A folding robot torso turns a corner at each joint, and this part is the corner. It bolts to a joint actuator on one side and runs into a round link on the other. The same part must serve at the motor end and at the output end.

Take the crossing of the actuator's axis and the link's axis, at 90°, as the origin. The actuator's face is at 63 mm, 125 mm across, with an 84 mm pilot, eight M5 threads on 104 mm and a 4 mm dowel. At the motor end the motor reaches 68 mm back from that face and is up to 84 mm across. Its drive board and the M5 screws must be reachable with the joint in place.

The link's mouth is 190 mm from the origin. A ring of 108.86 mm enters it by 18 mm, with eight M4 threads 9 mm from the mouth. Three 3.2 mm leads run from motor to link. Peak torque 484 N m; nine pieces a year.

Access shapes this part. A plane at 22° to the link's axis, through the origin, cuts the back off. The motor, its board and all eight bolts then lie open to a straight key. Three M3 threads on that slanted face hold a light cover.

At nine a year it is milled from solid 7075, with no casting pattern and no weld. The outer blend between drum and tube has the 9.5 mm radius of a 3/4 inch ball cutter.

The drum's pocket leaves a 5 mm wall. Bolt heads of 8.5 mm on the 104 mm circle then clear it by 1.2 mm. The face is an 8 mm web, and each bolt carries 484 / (0.052 x 8) = 1,160 N at peak torque.

The tube is 119 mm outside and 109 mm inside, bored 108 mm deep. An 84 mm wide channel joins pocket and bore, so the leads drop straight into the link.

The model, in build123d:

```python
"""Lower elbow."""

import math
from collections import namedtuple
from functools import cache
from types import SimpleNamespace as Sizes
from build123d import *

LARGE = Sizes(name="Large", d=125, face=63, wall=5, pilot=84, bolt_pcd=104, ring_bore=90, ring_d=106, keeper_pcd=117.5, cup=80, gear_l=44, spline_d=110,
              spline_w=20, spline_pcd=100, spline_m=5, spline_screw=30, boss_pcd=40, boss_m=8, keeper_screws=16, stator=69, rotor=46, gear=32, rated=150, peak=484, speed=45)
SMALL = Sizes(name="Small", d=108, face=57, wall=3.5, pilot=66, bolt_pcd=92, ring_bore=70, ring_d=86, keeper_pcd=98, cup=61, gear_l=40, spline_d=85,
              spline_w=14, spline_pcd=75, spline_m=4, spline_screw=25, boss_pcd=30, boss_m=6, keeper_screws=8, stator=50, rotor=37, gear=25, rated=65, peak=210, speed=60)
LOWER_ELBOW = Sizes(name="Lower", drum=LARGE, tube=119, length=190, channel=84, floor=33)
KNEE_ELBOW = Sizes(name="Knee", drum=LARGE, tube=104, length=185, channel=66, floor=32)
UPPER_ELBOW = Sizes(name="Upper", drum=SMALL, tube=104, length=185, channel=66, floor=32)
ELBOW_SLANT, ELBOW_WEB, TUBE_WALL, TUBE_BORE_DEPTH, CHANNEL_END = 22, 8, 5, 108, 88
ELBOW_BLEND, POCKET_R, CAP_LUG_R = 9.525, 10, 7.5  # the blend is that of a 3/4 inch ball
CAP_SCREW_Z = -60
BOLTS = 8
BOLT_TURN = 22.5
DOWEL_TURN = 33.75
DOWEL_D = 4
TUBE_SCREW_Z = 9
METRIC = {3: (0.5, 3.4, 5.5, 2.5), 4: (0.7, 4.5, 7, 3), 5: (0.8, 5.5, 8.5, 4), 6: (1, 6.6, 10, 5), 8: (1.25, 9, 13, 6)}
COUNTERBORE = {3: 5.9, 4: 7.6, 5: 9.2, 6: 10.8}
SUNK = 0.3  # a countersunk head lies this far under the surface
UP, DOWN = (0, 0, 1), (0, 0, -1)
CUT = Mode.SUBTRACT


def sin(degrees):
    return math.sin(math.radians(degrees))


def cos(degrees):
    return math.cos(math.radians(degrees))


def tan(degrees):
    return math.tan(math.radians(degrees))


def circle(pcd, count, z, turn=0):
    """Points on a bolt circle."""
    return [(pcd / 2 * cos(turn + 360 * k / count), pcd / 2 * sin(turn + 360 * k / count), z) for k in range(count)]


def contour(profile):
    """Radius and height of each corner of a turned profile, which is given as (diameter, z) or (diameter, z, chamfer)."""
    points, corners = [Vector(p[0] / 2, p[1]) for p in profile], []
    for k, (point, given) in enumerate(zip(points, profile)):
        beside = (points[k - 1], points[(k + 1) % len(points)])
        corners += [point + (other - point).normalized() * given[2] for other in beside] if len(given) > 2 else [point]
    return [(p.X, p.Y) for p in corners]


def turned(profile, mode=Mode.ADD):
    with BuildSketch(Plane.XZ) as half:
        Polygon(*contour(profile), align=None)
    revolve(half.sketch, Axis.Z, mode=mode)


def rod(d, start, end, mode=Mode.ADD):
    run = Vector(end) - Vector(start)
    with Locations(Plane(start, z_dir=run)):
        Cylinder(d / 2, run.length, align=(Align.CENTER, Align.CENTER, Align.MIN), mode=mode)


Drilling = namedtuple("Drilling", "kind size at along depth extra")


def holes(kind, size, points, along, depth, extra=0):
    return [Drilling(kind, size, Vector(p), Vector(along), depth, extra) for p in points]


def radial_holes(kind, size, d, count, z, depth, extra=0, turn=0):
    return [Drilling(kind, size, Vector(p), Vector(-p[0], -p[1], 0).normalized(), depth, extra) for p in circle(d, count, z, turn)]


def moved(drillings, at):
    return [h._replace(at=(at * Pos(h.at)).position, along=(at * Pos(h.along)).position - at.position) for h in drillings]


def sink_d(size):
    return 2.24 * size + 2 * SUNK


def hole_d(h):
    return METRIC[h.size][1] if h.kind in ("clear", "counterbored", "countersunk") else h.size + (h.kind == "insert")


def hole_steps(h):
    """Diameter and depth at each corner of a hole."""
    d = hole_d(h)
    if h.kind == "counterbored":
        return [(COUNTERBORE[h.size], 0), (COUNTERBORE[h.size], h.extra), (d, h.extra), (d, h.depth)]
    if h.kind == "countersunk":
        return [(sink_d(h.size) + 1, -0.5), (d, (sink_d(h.size) - d) / 2), (d, h.depth)]
    if h.kind == "tapped" and h.extra:
        return [(d, 0), (d, h.depth), (d - METRIC[h.size][0], h.depth), (d - METRIC[h.size][0], h.depth + h.extra)]
    return [(d, 0), (d, h.depth)]


def drilled(drillings):
    tools = []
    for h in drillings:
        steps = hole_steps(h)
        half = Face(Wire.make_polygon([(d / 2, 0, z) for d, z in [(0, steps[0][1]), *steps, (0, steps[-1][1])]]))
        tools.append(Plane(h.at, z_dir=h.along) * Solid.revolve(half, 360, Axis.Z))
    add(tools, mode=CUT)


def face_holes(drum, z, along, depth):
    """Bolt circle and dowel hole of the part that a torso actuator is bolted to; +z leads away from the actuator."""
    return holes("clear", 5, circle(drum.bolt_pcd, BOLTS, z, BOLT_TURN), along, depth) + holes("reamed", DOWEL_D + 0.02, circle(drum.bolt_pcd, 1, z, DOWEL_TURN), along, depth)


ELBOWS = {elbow.name: elbow for elbow in (LOWER_ELBOW, KNEE_ELBOW, UPPER_ELBOW)}
SLANT = Plane((0, 0, 0), x_dir=(sin(ELBOW_SLANT), 0, cos(ELBOW_SLANT)), z_dir=(-cos(ELBOW_SLANT), 0, sin(ELBOW_SLANT)))


def elbow_face(elbow):
    return Plane((elbow.drum.face, 0, 0), x_dir=DOWN, z_dir=(-1, 0, 0))


def tube_bore(elbow):
    return elbow.tube - 2 * TUBE_WALL


def cap_screws(elbow):
    """On the slanted face: one in the lug at the crown and one on each side of the channel."""
    beside = math.sqrt((elbow.tube / 2) ** 2 - (CAP_SCREW_Z * tan(ELBOW_SLANT)) ** 2) / 2 + elbow.channel / 4 - 0.5
    return [((elbow.drum.d / 2 - 5) / cos(ELBOW_SLANT), 0, 0)] + [(CAP_SCREW_Z / cos(ELBOW_SLANT), y, 0) for y in (-beside, beside)]


def elbow_cap_holes(elbow):
    return moved(holes("tapped", 3, cap_screws(elbow), DOWN, 7.5, 1.5), SLANT.location)


def elbow_face_holes(elbow):
    return moved(face_holes(elbow.drum, 0, UP, ELBOW_WEB), elbow_face(elbow).location)


def elbow_tube_holes(elbow):
    return radial_holes("countersunk", 4, elbow.tube, BOLTS, TUBE_SCREW_Z - elbow.length, TUBE_WALL + 0.5)


def elbow_pocket(elbow):
    """The room for the motor, in y and z, with the lug for the cap's screw."""
    r = elbow.drum.d / 2 - elbow.drum.wall
    with BuildSketch() as pocket:
        with Locations(Rot(0, 0, -90)):
            Circle(r)
        with Locations(Pos(0, elbow.drum.d / 2 - 5.5) * Rot(0, 0, 90)):
            Circle(CAP_LUG_R, mode=CUT)
        fillet(pocket.vertices().filter_by(lambda v: v.Y > 0 and abs(v.X) > 1), POCKET_R)
    return pocket.sketch_local


def elbow_channel(elbow):
    """The cable way from that room to the tube, in y and z."""
    with BuildSketch() as channel:
        with Locations((0, -CHANNEL_END / 2)):
            RectangleRounded(elbow.channel, CHANNEL_END, POCKET_R)
    return channel.sketch_local


@cache
def make_elbow(name):
    elbow = ELBOWS[name]
    drum, pocket, channel = elbow.drum, elbow_pocket(elbow), elbow_channel(elbow)
    with BuildPart() as part:
        with BuildSketch(Plane.ZY):
            Circle(drum.d / 2)
        extrude(amount=drum.d, both=True)
        with BuildSketch(Plane((0, 0, 0), x_dir=(-1, 0, 0), z_dir=UP)):
            Circle(elbow.tube / 2)
        extrude(amount=-elbow.length)
        fillet([e for e in part.edges() if e.geom_type not in (GeomType.LINE, GeomType.CIRCLE)], ELBOW_BLEND)
        split(bisect_by=SLANT, keep=Keep.BOTTOM)
        split(bisect_by=elbow_face(elbow), keep=Keep.TOP)
        mouth, bore = -elbow.length, tube_bore(elbow)
        turned([(0, mouth), (bore + 1.2, mouth), (bore, mouth + 0.6), (bore, mouth + TUBE_BORE_DEPTH), (0, mouth + TUBE_BORE_DEPTH)], CUT)
        extrude(Plane.YZ.offset(drum.face - ELBOW_WEB) * pocket, drum.d, dir=(-1, 0, 0), mode=CUT)
        extrude(Plane.YZ.offset(elbow.floor) * channel, drum.d, dir=(-1, 0, 0), mode=CUT)
        rod(drum.pilot + 0.02, (drum.face, 0, 0), (drum.face - ELBOW_WEB, 0, 0), CUT)
        with Locations(elbow_face(elbow)):
            Cone(drum.pilot / 2 + 0.6, drum.pilot / 2 - 1, 1.6, align=(Align.CENTER, Align.CENTER, Align.MIN), mode=CUT)
        drilled(elbow_face_holes(elbow) + elbow_cap_holes(elbow) + elbow_tube_holes(elbow))
    return part.part


result = make_elbow('Lower')
```
